This screw pushes the piston of a sausage stuffer down into the meat. It moves up and down but never turns. The datum is the piston's upper face, on which it seats.

- Piston: blind M10 hole, threaded 15.3 mm deep.
- Rotating brass nut: Tr16, two starts, pitch 4, lead 8.
- Two fixed guides of 16 mm bore. The piston rises until it touches the lower guide's end, and goes 208 mm below it.
- With the piston down, the nut ends 284 mm above the datum, and the upper guide runs from 286 to 313 mm.
- Fixed key: 5 mm wide, inner face 3.2 mm from the axis, flush with the lower guide's end.
- Load: 3.5 kN of push, 8.5 N·m on the key.
- It hangs over open meat. The maker's thread roller takes only fastener pitches.
- 20,000 a year.

Anything that flakes off this screw falls into food, so it has no coating: it is stainless 420, passivated. The coarse thread is beyond the roller and is cut on a lathe.

The threaded length is 304 mm, so with the piston down the top still stands 18 mm inside the upper guide. The crests are 15.8 mm and run in the 16 mm guides. Buckling is no concern: the 11.5 mm core over 208 mm, taken as pinned, bears about 39 kN before the keyway is cut.

The keyway is 5.2 mm wide and its floor lies 2.9 mm from the axis. This depth gives the key a flank in the solid core, below the thread's interrupted crests. It runs past the piston's seat into the neck, so the key's end is clear right up to the top stop.

The tail is M10, 13 mm long, with a 7.7 mm neck that lets the shoulder seat flat on the piston.

The model, in FreeCAD:

```python
"""Lead screw. The shoulder on which the piston seats is at z = 0. The thread is cut, not rolled"""

import FreeCAD as App
import Part
from FreeCAD import Vector
from math import radians, tan

KEY_W = 5
KEY_Y = 3.2
SCREW_D, SCREW_CORE, PITCH, STARTS, FLANK = 16, 11.5, 4, 2, 15
LEAD = PITCH * STARTS
CREST_D = SCREW_D - 0.2  # the crests run in the guides and in the roots of the nut, and so centre the nut
SCREW_CHAMFER = 1.5
SCREW_L = 304
TAIL_D = 10
TAIL_L = 13
TAIL_CHAMFER = 1
TAIL_NECK_D = 7.7
TAIL_NECK_L = 3
KEYWAY_W, KEYWAY_FLOOR, KEYWAY_END, KEYWAY_R = KEY_W + 0.2, KEY_Y - 0.3, -2.5, 2  # down the back, deep into the core
GROOVE_FROM, GROOVE_ARC, OVERCUT = 100, 340, 0.3  # each turn of the groove runs from the keyway round to the keyway


def slope(angle):
    return tan(radians(angle))


def turned(*profile):
    """A body of revolution about z, from its (radius, z) corners."""
    points = [Vector(0, radius, z) for radius, z in profile]
    face = Part.Face(Part.makePolygon(points + points[:1]))
    return face.revolve(Vector(0, 0, 0), Vector(0, 0, 1), 360)


def thread_groove(inner, outer, widths, z, arc=360, lead=LEAD):
    """A trapezoidal helix between two radii, with its width at each."""
    path = Part.Wire(Part.makeHelix(lead, lead * arc / 360, SCREW_D / 2))
    corners = [
        Vector(inner, 0, -widths[0] / 2),
        Vector(outer, 0, -widths[1] / 2),
        Vector(outer, 0, widths[1] / 2),
        Vector(inner, 0, widths[0] / 2),
    ]
    profile = Part.makePolygon(corners + corners[:1])
    return path.makePipeShell([profile], True, True).translated(Vector(0, 0, z))


def screw_gap(radius):
    """Width of the lead screw's groove at a radius; it is half the pitch at the pitch diameter."""
    return PITCH / 2 + 2 * (radius - (SCREW_D - PITCH / 2) / 2) * slope(FLANK)


r, tail, neck = CREST_D / 2, TAIL_D / 2, TAIL_NECK_D / 2
radii = SCREW_CORE / 2, r + OVERCUT
groove = thread_groove(
    *radii, [screw_gap(radius) for radius in radii], LEAD * GROOVE_FROM / 360, GROOVE_ARC
).rotated(Vector(0, 0, 0), Vector(0, 0, 1), GROOVE_FROM)
grooves = [groove.translated(Vector(0, 0, z)) for z in range(-LEAD, SCREW_L + PITCH, PITCH)]

keyway = Part.makeBox(KEYWAY_W, SCREW_D, SCREW_L + TAIL_L, Vector(-KEYWAY_W / 2, KEYWAY_FLOOR, KEYWAY_END))
keyway = keyway.makeFillet(
    KEYWAY_R, [edge for edge in keyway.Edges if abs(edge.tangentAt(edge.FirstParameter).y) > 0.9]
)

screw = turned(
    (0, -TAIL_L), (tail - TAIL_CHAMFER, -TAIL_L), (tail, TAIL_CHAMFER - TAIL_L), (tail, -TAIL_NECK_L),
    (neck, -TAIL_NECK_L), (neck, 0), (r, 0), (r, SCREW_L - SCREW_CHAMFER), (r - SCREW_CHAMFER, SCREW_L),
    (0, SCREW_L),
)
screw = screw.cut(keyway).cut(grooves)

result = screw
Part.show(result)
```
